At the back of a robot joint, a small housing must hold the angle sensor's read head over two magnet rings and support the end of a slowly turning cable tube. Heights are from the joint's output seam.

- **Brake below:** 62 mm across, top at 106.5 mm, with a centring lip 43 mm across and 1 mm high. Three M2.5×25 screws on a 54.6 mm circle at 90, 210 and 330° pass down through it; their heads must bear at 112.5 mm.
- **Magnet rings:** up to 40 mm across, tops at 111.5 mm.
- **Read head:** a 42.8 mm disc from 111.9 to 113.5 mm. Its 2.2 mm lead leaves at 270° with the plug already on, and is held by a split rubber grommet made for a 4 mm hole.
- **Tube bearing:** 17×23×4, from 114.5 to 118.5 mm.
- **Circuit board above:** underside at 122.5 mm. Its transistors shed heat downward through a soft pad, 14 mm square.

Loads are light. Each arm has three; 3,000 a year.

The read head works across a 0.4 mm gap, so its seat, the bearing's bore and the centring bore have to be true to each other. All three are turned in 6061, which also carries the board's heat away. The part is then drilled, its slit is milled from the foot, and it is anodised.

It is a cup, 62 mm across like the brake and 12 mm high. The 43 mm bore fits the brake's lip, and the head is glued under the roof at 113.5 mm. The roof is 5 mm thick and takes the full width of the 4 mm bearing.

The wall is 9.5 mm, which holds the three screws. Their counterbores are 6 mm deep, so the heads lie below the top face and the heat pad has a flat seat. A 4 mm gap to the board remains for it.

The lead leaves through a 4 mm hole. A 2.5 mm slit runs from there to the foot, so the lead slips in with its plug on.

The part in build123d (millimetres):

```python
"""Large encoder housing."""

from types import SimpleNamespace as Sizes
from build123d import *

FIT = 0.015  # pilots: H7 on g6
EDGE = 0.3  # broken edge
BOARD_T = 1.6
METRIC = {2: (0.4, 1.6, 2.4, 3.8, 1.5), 2.5: (0.45, 2.05, 2.9, 4.5, 2), 3: (0.5, 2.5, 3.4, 5.5, 2.5), 4: (0.7, 3.3, 4.5, 7, 3),
          5: (0.8, 4.2, 5.5, 8.5, 4), 6: (1, 5, 6.6, 10, 5), 8: (1.25, 6.8, 9, 13, 6)}
LARGE = Sizes(
    name="Large", r=58, axis=73, out=65, rim=134.5, band=3.5, top=153, dish=(48, 55, 1.5), lug_r=53,
    cap_bore=50, cap_spigot=56, cap_seat=149, cap_roof=2,
    bore=55, room=54.5, web=(56, 61), web_bore=43.5, web_r=50, web_start=0, shoulder=5,  # housing
    bridge_blends=(2, 4),  # radii on the edges of the web's bridge and at its roots
    neck=(48, 53), neck_h=12, neck_z=5.6, m=4, count=12, out_count=16, neck_screw=12, web_screw=12,  # neck and screw circles
    flange_top=18, flange_floor=(4, 13.5), flange_room=32, cord=2, squeeze=0.25, groove=3.7, nose_r=11, nose_seal=(14, 4),  # output flange
    gear_r=55, spline=(14, 24), spline_r=42.5, spline_circle=38.5, spline_screw=25, cup_r=31,  # size 25 gear
    gear_cord=1, spline_seal=33, flex_seal=46, clip=(11.45, 1.2, 1.7),  # its O-rings, and the cam's circlip: root, thickness, margin
    race_r=44, inner_top=43, outer=(25, 44.7), outer_circle=51, outer_screw=30, register=45,  # main bearing
    case=(48, 87.5), case_r=43, hub=(36, 23), case_floor=50, seal=(16, 4),  # motor case
    stator=(23.5, 38), stack=(56, 80), winding=(25, 35.5, 5), gap=0.5, lead_r=34.6, lead_hole=6, lead_slit=2,  # motor
    bearing=(12.5, 18.5, 7), front=42, rear=81.5, shaft_bore=10, rotor_r=14, stub_r=12, flats=22.6, shaft_top=109,
    plate=(86, 91.5), plate_m=2.5, plate_circle=40.5, plate_screw=10, post_r=35,  # brake plate
    brake_r=31, brake_top=106.5, brake_circle=27.3, brake_screw=25, brake_seat=112.5, lining_r=24.5,
    hood_bore=21.5, hood_roof=113.5, hood_top=118.5, ring_top=111.5, tube=(7.5, 9.5), tail=(8.5, 11.5, 4),  # encoder
    board_z=122.5, board_r=47, board_bore=8.5, drop_r=46.5, motor_wire=2,  # drive board
    earth=(50.8, 165), plunger=(39, 6), bush_bore=6.5,  # earth screw: radius and angle; brake release: radius and diameter
    loop=((21, -36, -1), (3, -38, -36), (4, 5, -35), (8, 37, -8), (9, 27, 33), (9, -29, 38), (20, -54, -1), (10, -35, -42), (4, 12, -42), (20, 47, -19), (26, 47, 11),
          (22, 15, 22)),  # corners of the harness's two slack turns in the branch: depth, across and up
    power=(10.2, 5.2, 17), power_r=38, power_angle=92, phases=(12.4, 5.2, 17), phases_r=34, signal_r=38,  # mated connectors
    power_pins=(1.8, 5, 2, 0), phase_pins=(1.9, 3.5, 3, 0),  # hole, pitch, count and offset
    rated=125, peak=157)
ENCODER_HOLE = 4
ENCODER_SLIT = 2.5
ENCODER_EXIT = 270
BRAKE_ANGLES = (90, 210, 330)
FLIP = Rot(180, 0, 0)


def axial(r, z, angles, under=False):
    """Places on a circle that look up, or down from an underside."""
    return [Rot(0, 0, a) * Pos(r, 0, z) * (FLIP if under else Pos()) for a in angles]


def radial(r, z, angles):
    """Places round a barrel that look outward."""
    return [Rot(0, 0, a) * Pos(r, 0, z) * Rot(0, 90, 0) for a in angles]


def outline(*corners):
    """A closed half section from corners (r, z) or (r, z, chamfer)."""
    points = []
    for k, corner in enumerate(corners):
        here = Vector(*corner[:2])
        ways = [Vector(*corners[n % len(corners)][:2]) - here for n in (k - 1, k + 1)]
        points += [here + way.normalized() * corner[2] for way in ways] if corner[2:] else [here]
    return [(round(p.X, 3), round(p.Y, 3)) for p in points]


def turned(points, place=Pos(), mode=Mode.ADD):
    """Revolves a half section about the z axis of a place."""
    plane = Plane(place * Plane.XZ.location)
    with BuildSketch(plane) as section:
        with BuildLine():
            Polyline(*points, close=True)
        make_face()
    revolve(section.sketch.faces(), Axis(plane.origin, plane.y_dir), mode=mode)


def hole(places, d, depth, **more):
    """A set of like holes that run from their places along -z."""
    return Sizes(**{**dict(places=places, d=d, depth=depth, through=True, tap=0, pitch=0, thread=0, seat=None, sink=0, ream=False), **more})


def clear(places, m, depth, **more):
    return hole(places, METRIC[m][2], depth, **more)


def drilled(*sets):
    """Cuts sets of holes, with their counterbores, countersinks and drill points."""
    for h in sets:
        r, core = (h.tap or h.ream or h.d) / 2, h.d / 2
        mouth = [(r, 0.2)]
        if h.seat:
            mouth = [(h.seat[0] / 2, 0.2), (h.seat[0] / 2, -h.seat[1]), (r, -h.seat[1])]
        if h.sink:
            mouth = [(h.sink / 2 + 0.2, 0.2), (r, r - h.sink / 2)]
        step = [(r, -h.thread), (core, -h.thread)] if h.thread else []
        end = [(r, -h.depth), (0, -h.depth)] if h.through else [*step, (core, -h.depth), (0, -h.depth - 0.6 * core)]
        with BuildPart() as tool:
            turned([(0, 0.2), *mouth, *end], Rot(0, 0, 50))
        add([place * tool.part.solid() for place in h.places], mode=Mode.SUBTRACT)


def encoder_housing_outline(j):
    seat = j.tail[1] + FIT
    return outline((seat, j.hood_roof), (j.hood_bore, j.hood_roof), (j.hood_bore, j.brake_top, EDGE), (j.brake_r, j.brake_top, EDGE),
                   (j.brake_r, j.hood_top, EDGE), (seat, j.hood_top, EDGE))


def encoder_housing_holes(j):
    return Sizes(brake=clear(axial(j.brake_circle, j.hood_top, BRAKE_ANGLES), j.plate_m, j.hood_top - j.brake_top, seat=(METRIC[j.plate_m][3] + 0.5, j.hood_top - j.brake_seat)),
                 lead=hole(radial(j.brake_r, j.hood_roof - BOARD_T / 2, [ENCODER_EXIT]), ENCODER_HOLE, j.brake_r - j.hood_bore + 0.5, through=False))


j = LARGE

with BuildPart() as housing:
    turned(encoder_housing_outline(j))
    drilled(*vars(encoder_housing_holes(j)).values())
    with Locations(*encoder_housing_holes(j).lead.places):  # the lead slips in from the foot, with its plug on
        Box(j.hood_top - j.brake_top, ENCODER_SLIT, j.brake_r - j.hood_bore + 0.5, align=(Align.MIN, Align.CENTER, Align.MAX), mode=Mode.SUBTRACT)

result = housing.part
```
